A small toy robot rolls on hidden wheels but should appear to stand on tracks, so each side needs a dummy track that clears the floor: 400,000 a year, preferably one shape for both sides. With x outward from the robot's middle, y rearward from its neck and z up from the floor (mm), the gear case has its side at x 7.5 and its front at y −16.7, and offers a plug from y −16 to 1.2, 6 high about z 6.9, standing out to x 10.5. A 16 mm wheel turns at y 10, z 8, between x 7.9 and 10.5, and on one side it is loose and must be kept on its axle; a skirt surrounds the track, with steadying ribs that end at x 18.2. Someone may pull the tail down with 70 N, at x 13.9 and y 15.7, for ten seconds.

One mould can serve both sides if the track is the same above and below its middle, so I make it symmetrical and turn it over for the right side.

It is a hollow ABS shell, 41 mm long and 8.6 mm high with 1.2 mm walls, 2.4 mm in the tail, open toward the gear case. It slides over the plug with about 0.05 mm above and below, and is bonded there. Its underside clears the floor by 2.6 mm. The tread grooves run sideways, along the mould's pull, so they cost nothing.

Behind y 1.6 the inner part is cut away to x 11.2 for the wheel. That leaves a channel 7 mm wide to carry the pull: with 1.2 mm walls, 70 N × 14 mm on 59 mm³ would be 17 MPa in bending. Twist is worse: the pull would lie 6.4 mm inside the open channel's shear centre, and 450 N·mm on a torsion constant of 11.5 mm⁴ is 47 MPa in shear, twice what ABS bears. So from y −4 to the tail's end I thicken the walls inward to 2.4 mm, beginning at x 10.8, just clear of the plug. The pull then lies 5.6 mm inside the shear centre, and 390 N·mm on 81 mm⁴ leaves 12 MPa in shear, and about 30 MPa at the channel's root, where the twist also bends its upper and lower walls, against a yield of about 40. First mouldings still need testing. The thicker walls add 0.4 g and take about four times as long to cool. A rib across the channel's root, at y 0, spares the 1.2 mm walls beside the plug from bending. Another across the tail stiffens the channel, and its nose stands 0.15 mm from the wheel and keeps the loose one on.

The model, in CadQuery:

```python
"""Track, built as the left one; z is measured from its middle, 6.9 above the floor. Both tracks are alike: the right one is turned over."""

import math
import cadquery as cq

DRAFT = 0.7  # degrees
SEAT = 0.05  # gap on each side of a piece that lies still in another
FAR = 50  # length of a cut that goes right through
TRACK_X = (1.5, 18.2)
TRACK_Y = (-21, 20)
TRACK_R = 4.3
TRACK_WALL = 1.2
TAIL_WALL = 2.4  # a pull on the tail twists it
TAIL_ROOT = (10.8, -4)  # x and y where the thicker walls begin; the plug ends at x 10.5
TREADS, TREAD_DEPTH, TREAD_R = 7, 0.25, 0.45
TRACK_DRAFT = 0.6
WHEEL_NOTCH_X = 11.2
WHEEL_X = 9.2
TYRE_W = 2.6
TYRE_D = 16
AXLE_Y = 10
END_FLOAT = 0.15
CASE_X = 7.5
CASE_FRONT = -16.7


def tan(angle):
    return math.tan(math.radians(angle))


def at_x(x, facing=1):
    """Workplane with the robot's y, and z from the track's middle; it faces +x, or -x with facing=-1."""
    return cq.Workplane(cq.Plane(origin=(x, 0, 0), xDir=(0, 1, 0), normal=(facing, 0, 0)))


def block(xs, ys, zs):
    """A block between two x, two y and two z."""
    (x0, x1), (y0, y1), (z0, z1) = sorted(xs), sorted(ys), sorted(zs)
    return cq.Workplane("XY").box(x1 - x0, y1 - y0, z1 - z0, centered=False).translate((x0, y0, z0))


def both(size):
    return -size, size


def track_outline(x, grow, treads):
    """The track from the side, about its own middle height; treads: the radius of the grooves over both ends."""
    ends = (TRACK_Y[0] + TRACK_R, TRACK_Y[1] - TRACK_R)
    r = TRACK_R + grow
    centre_r = r + treads - TREAD_DEPTH
    pitch = 180 / TREADS
    # half the angle that a groove takes from the round end
    half = math.degrees(math.acos((r**2 + centre_r**2 - treads**2) / (2 * r * centre_r)))

    def polar(y, radius, angle):
        return y + radius * math.cos(math.radians(angle)), radius * math.sin(math.radians(angle))

    outline = at_x(x).moveTo(ends[0], -r)
    for y, start in ((ends[1], -90), (ends[0], 90)):
        outline = outline.lineTo(*polar(y, r, start))
        angle = start
        for i in range(TREADS):
            groove = start + (i + 0.5) * pitch
            outline = outline.threePointArc(
                polar(y, r, (angle + groove - half) / 2), polar(y, r, groove - half)
            ).threePointArc(polar(y, r - TREAD_DEPTH, groove), polar(y, r, groove + half))
            angle = groove + half
        outline = outline.threePointArc(polar(y, r, (angle + start + 180) / 2), polar(y, r, start + 180))
    return outline.close().val()


def track_room(wall):
    """The room inside the track, with this wall around it and at its outer side."""
    return (
        at_x(TRACK_X[0])
        .center(sum(TRACK_Y) / 2, 0)
        .slot2D(TRACK_Y[1] - TRACK_Y[0] - 2 * wall, 2 * (TRACK_R - wall))
        .extrude(TRACK_X[1] - TRACK_X[0] - wall, taper=TRACK_DRAFT)
    )


x0, x1 = TRACK_X
lean = (x1 - x0) * tan(TRACK_DRAFT)
sections = [
    track_outline(x, grow, groove)
    for x, grow, groove in ((x0, 0, TREAD_R), (x1 - 0.6, -lean, TREAD_R + lean), (x1, -lean - 0.5, TREAD_R + lean))
]
track = cq.Workplane(obj=cq.Solid.makeLoft(sections, True))

tail = (
    at_x(x1, facing=-1)
    .center((TAIL_ROOT[1] + FAR) / 2, 0)
    .rect(FAR - TAIL_ROOT[1], 2 * FAR)
    .extrude(x1 - TAIL_ROOT[0], taper=DRAFT)
)
track = track.cut(track_room(TRACK_WALL).cut(tail))
track = track.cut(track_room(TAIL_WALL))  # the narrower room in the tail

# Room for the gear case and for the wheel.
track = track.cut(block((0, CASE_X + SEAT), (CASE_FRONT - 2 * SEAT, FAR), both(FAR)))
track = track.cut(block((0, WHEEL_NOTCH_X), (AXLE_Y - TYRE_D / 2 - 0.4, FAR), both(FAR)))

ribs = (  # ribs across the tail and across its root
    at_x(x1 - 0.5, facing=-1)
    .pushPoints([(AXLE_Y, 0), (0, 0)])
    .rect(TRACK_WALL + 0.1, 2 * TRACK_R - TRACK_WALL)
    .extrude(x1 - 0.5 - WHEEL_NOTCH_X - 0.3, taper=DRAFT)
)
track = track.union(ribs)
track = track.union(
    block((WHEEL_X + TYRE_W / 2 + END_FLOAT, WHEEL_NOTCH_X + 0.3), (AXLE_Y - 0.5, AXLE_Y + 0.5), both(2.2))
)  # the tail rib's nose keeps the idler wheel on the axle

result = track
```
